This case joins a robot's forearm to its wrist and holds two gear drives. Distances are forward from the forearm's end face, on its axis.
- Forearm: bore 206 mm, 7 deep; twelve M10 threads on a 220 mm circle, the first 15° from the top; an 8 mm dowel hole 112 mm to the right, looking forward.
- Wrist reducer, against a face at 128: spigot 195.84 × 4 mm, twelve 11 mm holes in line with the M10, four of 6.6 mm on the same circle, 30° from the vertical, and a slot for an 8 mm dowel 110 mm to the left. The wrist and the robot's 210 kg load hang on this joint, and up to 3200 N m twist it.
- Motor inside the forearm, against a face at −6: spigot 110 × 3.5 mm, which squeezes a 2 mm O-ring on the floor of its seat; four M8 on a 130 mm circle, at 45°. A seal on its shaft keeps the oil out. Its 40 mm coupling reaches forward.
- Two wheels, 132 mm across, turn on the axis between 76 and 121.
- Two pinions, 40 mm across, mesh with them 82 mm above and below. Each runs in a 17 × 40 × 12 and a 17 × 35 × 10 bearing, with a 17 × 30 × 7 seal.
- Oil must stay at the gears. Each mesh has only 0.1 mm of play.
- At most 250 mm across.
- 300 a year.

Most faces are round about one axis, so the case starts as 6061-T6 bar, turned to 244 mm and tapering to 236. It is 134 mm long. A mill then adds everything off the axis.

A room of 196 mm, 57 deep, takes the wheels and centres the reducer to 0.08 mm, as the spigot is 0.16 mm smaller. The wheels ride on the reducer, so this can take 0.06 of their 0.1 mm of play, and leaves 0.04 for all other errors. Two 43 mm bays beside it take the pinions. The solid part behind is 77 mm thick and carries their bearings, whose middles are 56 mm apart. A 50 mm bore through it clears the motor's coupling.

The mesh has little play, so each pinion's front seat is bored in line with its shaft way, and the zero for the rear seat is probed in that way. The seal sits between the bearings and comes in from the rear through a wider way of 32 mm. The pinion can then be pressed in first.

Twelve long M10 screws pass right through case and reducer into the forearm, and four M6 hold the reducer while the wrist is off. Drawn to 36 kN each, the M10 hold 4750 N m by friction, even at a coefficient of 0.1. The front O-ring's groove bows out round both bays, so it has metal all round.

CAD program (FreeCAD, mm):

```python
"""Wrist gear case. z runs forward from its rear face, which lies 6 behind the forearm's end face; x points up.

ARM_FRONT, CASE_REAR, CASE_FLOOR, CASE_END, PINION_BEARING and the second figure of SEAL_WAY count from the elbow's axis, 756 behind the forearm's end face.
"""

import math
import FreeCAD as App
import Part
from FreeCAD import Vector

PITCH = {3: 0.5, 4: 0.7, 5: 0.8, 6: 1, 8: 1.25, 10: 1.5, 12: 1.75, 16: 2, 20: 2.5}
CLEARANCE = {3: 3.4, 4: 4.5, 5: 5.5, 6: 6.6, 8: 9, 10: 11, 12: 13.5, 16: 17.5}
BEARING = {"6003": (17, 35, 10), "6203": (17, 40, 12)}
LEAD_IN = 0.8
WIDE_PLAY = 0.16
N7 = 0.012
DOWEL = 8
ARM_FRONT = 756
SHAFT_OFFSET = 82  # of the pinions from the forearm's axis
CASE_PILOT = 206
GEAR_CASE = (244, 236)
CASE_REAR = 750
CASE_FLOOR = 827
CASE_END = 884
PINION_BEARING = 760
PINION_ROOM = 43
PINION_SEAL = (17, 30, 7)
SEAL_WAY = (32, 803)
SEAL_TRACK, SEAL_GROOVE = (101.3, 25, 10), (2.7, 1.5)  # of the O-ring on the case's front: radius, that of its bows round the pinions' rooms, their blends; width and depth
UNIT_SCREWS = (220, 30)  # circle and angle of four screws that keep the A4 reducer on the gear case while the wrist is off the arm
MOTOR_PILOT, MOTOR_CIRCLE, MOTOR_SCREW = 110, 130, 8
REDUCER_CASE = 196  # diameter of the A4 reducer's case in its room
REDUCER_SCREWS = (220, 12, 10, 15)  # circle, count, size, first angle
X = Vector(1, 0, 0)
Z = Vector(0, 0, 1)


def polar(r, angle):
    return r * math.cos(math.radians(angle)), r * math.sin(math.radians(angle))


def circle_of(pcd, count, start=0.0):
    return [polar(pcd / 2, start + 360 * k / count) for k in range(count)]


def both(x, y):
    return [(x, y), (-x, y), (-x, -y), (x, -y)]


def spun(profile):
    """A solid of revolution about z, from corners (radius, z)."""
    corners = [Vector(r, 0, z) for r, z in profile]
    return Part.Face(Part.makePolygon(corners + corners[:1])).revolve(Vector(0, 0, 0), Z, 360)


def level(z, way=1):
    """A plane at height z that looks up, or down if way is -1."""
    return App.Placement(Vector(0, 0, z), App.Rotation(X, 0 if way > 0 else 180))


def blind(plane, points, d, depth, core, deep):
    """Holes of diameter d, with the drill that goes first and how deep its full diameter goes."""
    tip = deep + core / 2 * math.tan(math.radians(20))
    tool = spun([(0, 0.5), (d / 2, 0.5), (d / 2, -depth), (core / 2, -depth), (core / 2, -deep), (0, -tip)])
    return [tool.transformed((plane * App.Placement(Vector(u, v, 0), App.Rotation())).toMatrix()) for u, v in points]


def tapped(plane, points, d, depth):
    # a blind thread is drilled three pitches deeper
    return blind(plane, points, d, depth, round(d - PITCH[d] + 0.01, 1), depth + 3 * PITCH[d])


def reamed(plane, points, d, depth):
    return blind(plane, points, d, depth, round(d - 0.3, 1), depth + 2)


CASE_LENGTH = CASE_END - CASE_REAR
FLOOR = CASE_FLOOR - CASE_REAR
JOINT = ARM_FRONT - CASE_REAR


def case_body():
    pilot, rim, front = (CASE_PILOT - WIDE_PLAY) / 2, GEAR_CASE[0] / 2, GEAR_CASE[1] / 2
    motor, way, room = MOTOR_PILOT / 2, 25, REDUCER_CASE / 2
    outer = [
        (pilot - 0.5, 0), (pilot, 0.5), (pilot, JOINT),
        (rim - 0.5, JOINT), (rim, JOINT + 0.5), (rim, 28),
        (front, CASE_LENGTH - 0.5), (front - 0.5, CASE_LENGTH),
    ]
    inner = [
        (motor + LEAD_IN, 0), (motor, LEAD_IN), (motor, 5),
        (way + LEAD_IN, 5), (way, 5 + LEAD_IN), (way, FLOOR - LEAD_IN), (way + LEAD_IN, FLOOR),
        (room, FLOOR), (room, CASE_LENGTH - LEAD_IN), (room + LEAD_IN, CASE_LENGTH),
    ]
    return spun(outer + inner[::-1])


def pinion_bores():
    (_, front, front_width), (_, rear, rear_width) = BEARING["6203"], BEARING["6003"]
    front, rear, seal = (front - N7) / 2, (rear - N7) / 2, PINION_SEAL[1] / 2
    rear_end = PINION_BEARING - CASE_REAR + rear_width
    seal_start = SEAL_WAY[1] - CASE_REAR
    bore = spun([
        (0, -0.5),
        # rear bearing
        (rear + LEAD_IN, -0.5), (rear + LEAD_IN, 0), (rear, LEAD_IN), (rear, rear_end),
        # seal way
        (SEAL_WAY[0] / 2, rear_end), (SEAL_WAY[0] / 2, seal_start),
        # seal seat and shaft way
        (seal + LEAD_IN, seal_start), (seal, seal_start + LEAD_IN), (seal, FLOOR - front_width),
        # front bearing
        (front, FLOOR - front_width), (front, FLOOR - LEAD_IN), (front + LEAD_IN, FLOOR),
        # pinion room
        (PINION_ROOM / 2, FLOOR), (PINION_ROOM / 2, CASE_LENGTH + 0.5),
        (0, CASE_LENGTH + 0.5),
    ])
    return [bore.translated(Vector(x, 0, 0)) for x in (SHAFT_OFFSET, -SHAFT_OFFSET)]


def case_screws():
    circle, count, size, start = REDUCER_SCREWS
    return [Part.makeCylinder(CLEARANCE[size] / 2, CASE_LENGTH, Vector(x, y, JOINT - 0.5)) for x, y in circle_of(circle, count, start)]


def plug(angle):
    """A through thread M12x1.5 in the wall of the reducer's room."""
    z = CASE_LENGTH - 28
    r = GEAR_CASE[0] / 2 - (z - 28) / 27
    out = Vector(*polar(1, angle), 0)
    return Part.makeCylinder(12 / 2, 23 + 0.5, out * (r + 0.5) + Vector(0, 0, z), out * -1)


def unit_screws():
    return both(*polar(UNIT_SCREWS[0] / 2, UNIT_SCREWS[1]))


def seal_track(out=0.0):
    """The O-ring's middle line, or one so far outside it. It bows out round both pinions' rooms, so that it lies on metal all round."""
    radius, bow, blend = SEAL_TRACK
    # centre of the blend between the circle and a bow
    x = ((radius + blend) ** 2 - (bow + blend) ** 2 + SHAFT_OFFSET ** 2) / (2 * SHAFT_OFFSET)
    centre = Vector(x, math.sqrt((radius + blend) ** 2 - x ** 2), 0)
    to_axis = centre * (-1 / (radius + blend))
    to_pinion = (Vector(SHAFT_OFFSET, 0, 0) - centre) * (1 / (bow + blend))
    middle = to_axis + to_pinion
    middle.normalize()
    a, m, b = [centre + way * (blend - out) for way in (to_pinion, middle, to_axis)]
    a2, m2, b2 = [Vector(-p.x, p.y, 0) for p in (a, m, b)]
    half = [
        Part.Arc(Vector(a.x, -a.y, 0), Vector(SHAFT_OFFSET + bow + out, 0, 0), a).toShape(),
        Part.Arc(a, m, b).toShape(),
        Part.Arc(b, Vector(0, radius + out, 0), b2).toShape(),
        Part.Arc(b2, m2, a2).toShape(),
    ]
    return Part.Face(Part.Wire(half + [e.rotated(Vector(0, 0, 0), Z, 180) for e in half]))


width, depth = SEAL_GROOVE
height = Vector(0, 0, depth + 0.5)
groove = seal_track(width / 2).extrude(height).cut(seal_track(-width / 2).extrude(height))
groove.translate(Vector(0, 0, CASE_LENGTH - depth))

case = case_body()
case = case.cut(pinion_bores())
case = case.cut(
    tapped(level(0, -1), circle_of(MOTOR_CIRCLE, 4, 45), MOTOR_SCREW, 1.5 * MOTOR_SCREW + 3)  # motor screws
    + case_screws()
    + reamed(level(JOINT, -1), [(0, -112)], DOWEL, 14)  # dowel
    + tapped(level(CASE_LENGTH), unit_screws(), 6, 18)
    + reamed(level(CASE_LENGTH), [(0, -110)], DOWEL, 14)  # reducer dowel
    + [plug(60), plug(120)]  # fill plug, drain plug
)
case = case.cut(groove)

result = case.removeSplitter()
Part.show(result)
```
